Under the heated floor of an incubator chamber, lagging must hold the heat in. The floor heater has 97 W and reaches 155 °C.

Datum: x from the chamber's centre, y back from the cabinet's front.

- The floor is 514 x 525 mm. Lagging on the side walls ends at x ±284.5, on the back wall at y 552.5; cover their lower edges. A flange ends at y 11.5.
- The heater's lead block, 14 mm square, is at x 0, y 430.
- Two 25 mm square posts at x ±210, y 490 carry the chamber. They go in from behind, after the lagging.
- Two 9.5 mm hoses, 50 mm apart, must lie against the warm floor. Their midline runs from the back at x -140 to y 450, slants to x -60 at y 220, and ends at y 125, where they drop.
- A cover of fibre board, 96 mm wide and 25 mm thick, is glued on below the hoses once the chamber stands.
- A door switch at x -252 reaches y 22; its cable needs room to y 65.
- Straps pass below at y 90 and 460.
- 800 a year.

At 155 °C, 25 mm of fibre board (about 0.06 W/mK) loses 0.27 m² x 0.06/0.025 x 130 K = 84 W, which the 97 W heater covers. Ceramic fibre board stands the heat and cuts cleanly, so the part is one flat slab with everything cut straight through.

It measures 569 x 537.5 mm and closes under the side and back lagging.

The hoses get a channel 66 mm wide, open at the back and closed at y 115. It goes through the full thickness, so that they can lie against the heated floor. The cover laps it by 15 mm a side and holds the heat in there; left open, the channel would lose more than the heater has to spare. The notches for the posts are 27 mm wide and open to the rear, because the posts arrive last. Between notch and channel 23.5 mm of board remains.

A 20 mm hole passes the heater's lead. The front left corner is cut away to y 70 for the switch and its cable. Both straps cross ahead of the notches.

The part in OpenSCAD (millimetres):

```openscad
// Floor insulation, seen from below: x runs to the chamber's left (the brief's -x),
// y = 0 is the brief's y 258, and z runs down from the underside of the steel floor.

$fn = 96;

WIDTH = 648;
DEPTH = 610;
T = 1.5;
HALF = WIDTH / 2;
ROOM_W = 514;
ROOM_D = 525;
WALL = ROOM_W / 2;
SWITCH_AT = [-252, -319];
FOIL_T = 1;
FOIL_Y = 258;
FOIL_LEAD = 172;
WOOL = 25;
WOOL_Y = 15;
WOOL_BACK = ROOM_D + T + FOIL_T + WOOL;
PROP = 25;
PROP_X = 210;
PROP_Y = 490;
DUCT = [[-140, WOOL_BACK + WOOL], [-140, 450], [-60, 220], [-60, 115]];
DUCT_W = 66;

WOOL_SPAN = [WOOL_Y - FOIL_Y, WOOL_BACK - FOIL_Y];
WOOL_ROOF = WALL + T + FOIL_T + WOOL;

function strip(line, width) = concat(
    [for (i = [len(line) - 1 : -1 : 0]) line[i] - [width / 2, 0]],
    [for (point = line) point + [width / 2, 0]]
);

module block(xs, ys) {
    translate([xs[0], ys[0]])
        square([xs[1] - xs[0], ys[1] - ys[0]]);
}

module insulation(half, span = WOOL_SPAN) {
    difference() {
        block([-half, half], span);
        translate([0, FOIL_LEAD])
            circle(d = 20);
    }
}

module prop_notches() {
    for (x = [-PROP_X, PROP_X])
        block([x - PROP / 2 - 1, x + PROP / 2 + 1], [PROP_Y - PROP / 2 - 1 - FOIL_Y, DEPTH]);
}

translate([0, 0, FOIL_T])
    linear_extrude(height = WOOL)
        difference() {
            insulation(WOOL_ROOF);
            prop_notches();
            block([-SWITCH_AT[0] - 25, HALF], [-DEPTH, 70 - FOIL_Y]);
            translate([0, -FOIL_Y])
                mirror([1, 0])
                    polygon(strip(DUCT, DUCT_W));
        }
```
